Shut the aft end of an underwater claw's drive tube. The tube's end face is the datum.

The tube is 40 mm outside. Its seal bore is 34.5 mm; for the first 6.8 mm from the end it is 35.7, and a ramp leads from there to the seal bore, which ends 18.5 mm in. Two countersunk M3 screws pass through the tube's wall, opposite each other, 4.5 mm from the end.

A cable gland with an M10 x 1 stud, 7 mm long, and a seal on its face enters on the axis. Its two wires go on to a plug just inside the tube. The crew must be able to get this part out again with a simple lever, after months in the water.

Outside pressure 1.5 MPa, inside dry air. Fresh water. 40 a year.

Pressure pushes this part inward with 1.5 x π/4 x 34.5² = 1,400 N. A 5 mm flange on the tube's end takes that, so the two M3 screws only keep the plug from coming out.

I turn it from 6061 aluminium and anodise it. The 18 mm spigot has two O-ring grooves for 2 mm cord, squeezed by a quarter; the second ring backs up the first. Both lie beyond the screws. The spigot's root is thicker, 35.6 mm, to fill the tube's wide mouth. The O-rings pass the screw holes there without touching their edges.

The M3 threads are blind and end more than 3 mm short of the central port. That port is M10 x 1 for 8.5 mm and then runs on as a plain hole for the wires.

Greased O-rings stick after months, so the flange's inner edge has two notches, 2.5 mm deep, for a lever.

CAD program (CadQuery, mm):

```python
"""Tail plug. z runs into the tube from the flange's outer face; the tube's end face is at z = 5."""

import cadquery as cq


class Thread:
    """A tapped hole, drilled three pitches deeper than its thread."""

    def __init__(self, d, pitch, depth):
        self.d = d
        self.pitch = pitch
        self.depth = depth

    @property
    def drilled(self):
        return self.depth + 3 * self.pitch


PLUG_THREAD = Thread(3, 0.5, 7.3)
PORT_THREAD = Thread(10, 1, 8.5)  # M10 x 1 port for a penetrator
GLAND = 1.5
GROOVE_W = 2.65
SPIGOT_L, SPIGOT_PLAY = 18, 0.1
SPIGOT_GROOVES, SPIGOT_SCREWS = (9.2, 13.5), 4.5  # from the flange
RELIEF, RELIEF_L, RAMP_L = 0.6, 6.8, 1.6  # the O-rings pass the screw holes unsqueezed in a wider mouth, and then go up a ramp of 20 degrees
PRY_W, PRY_LAND = 2.5, 0.5  # two notches in each flange take a lever; they end this far from the spigot
CLAW_D = 40
CLAW_BORE = 34.5
TAIL_FLANGE = 5
CLAW_SCREW_ANGLES = (90, 270)


def tap(thread, radius, z):
    """A blind tapped hole with its drill point, running in towards the z axis from +x."""
    core = thread.d - thread.pitch
    return (
        cq.Workplane("XZ", origin=(radius, 0, z))
        .polyline([
            (1, 0),
            (1, thread.d / 2),
            (-thread.depth, thread.d / 2),
            (-thread.depth, core / 2),
            (-thread.drilled, core / 2),
            (-thread.drilled - 0.3 * core, 0),
        ])
        .close()
        .revolve(360, (0, 0, 0), (1, 0, 0))
    )


def spigot(bore, z, length, grooves):
    """The outline of a sealing spigot from its flange at z, with O-ring grooves and a lead-in; it fills the relief of its tube."""
    r, root = (bore - SPIGOT_PLAY) / 2, bore / 2 - GLAND
    start = [(r + RELIEF, z), (r + RELIEF, z + RELIEF_L - 0.1), (r, z + RELIEF_L + RAMP_L - 0.1)]
    seats = [p for g in grooves for p in ((r, z + g), (root, z + g), (root, z + g + GROOVE_W), (r, z + g + GROOVE_W))]
    return [*start, *seats, (r, z + length - 0.8), (r - 0.5, z + length)]


def spigot_root(bore):
    """The diameter in which a spigot's screws sit."""
    return bore - SPIGOT_PLAY + 2 * RELIEF


def pry_notches(root, z):
    """In the inner edge of a flange, on both sides of a spigot of that diameter."""
    return (
        cq.Workplane("XY", origin=(0, 0, z - PRY_W))
        .polarArray(root / 2 + PRY_LAND, 0, 360, 2)
        .box(root, root, PRY_W, centered=(False, True, False))
    )


def flange(d, t):
    return [(0, 0), (d / 2 - 0.8, 0), (d / 2, 0.8), (d / 2, t)]


plug = (
    cq.Workplane("XZ")
    .polyline([
        *flange(CLAW_D, TAIL_FLANGE),
        *spigot(CLAW_BORE, TAIL_FLANGE, SPIGOT_L, SPIGOT_GROOVES),
        (0, TAIL_FLANGE + SPIGOT_L),
    ])
    .close()
    .revolve(360, (0, 0, 0), (0, 1, 0))
    .faces("<Z").workplane().hole(PORT_THREAD.d - PORT_THREAD.pitch)
    .faces("<Z").workplane().hole(PORT_THREAD.d, PORT_THREAD.depth)
)

screw_hole = tap(PLUG_THREAD, spigot_root(CLAW_BORE) / 2, TAIL_FLANGE + SPIGOT_SCREWS)
for angle in CLAW_SCREW_ANGLES:
    plug = plug.cut(screw_hole.rotate((0, 0, 0), (0, 0, 1), angle))

result = plug.cut(pry_notches(spigot_root(CLAW_BORE), TAIL_FLANGE))
```
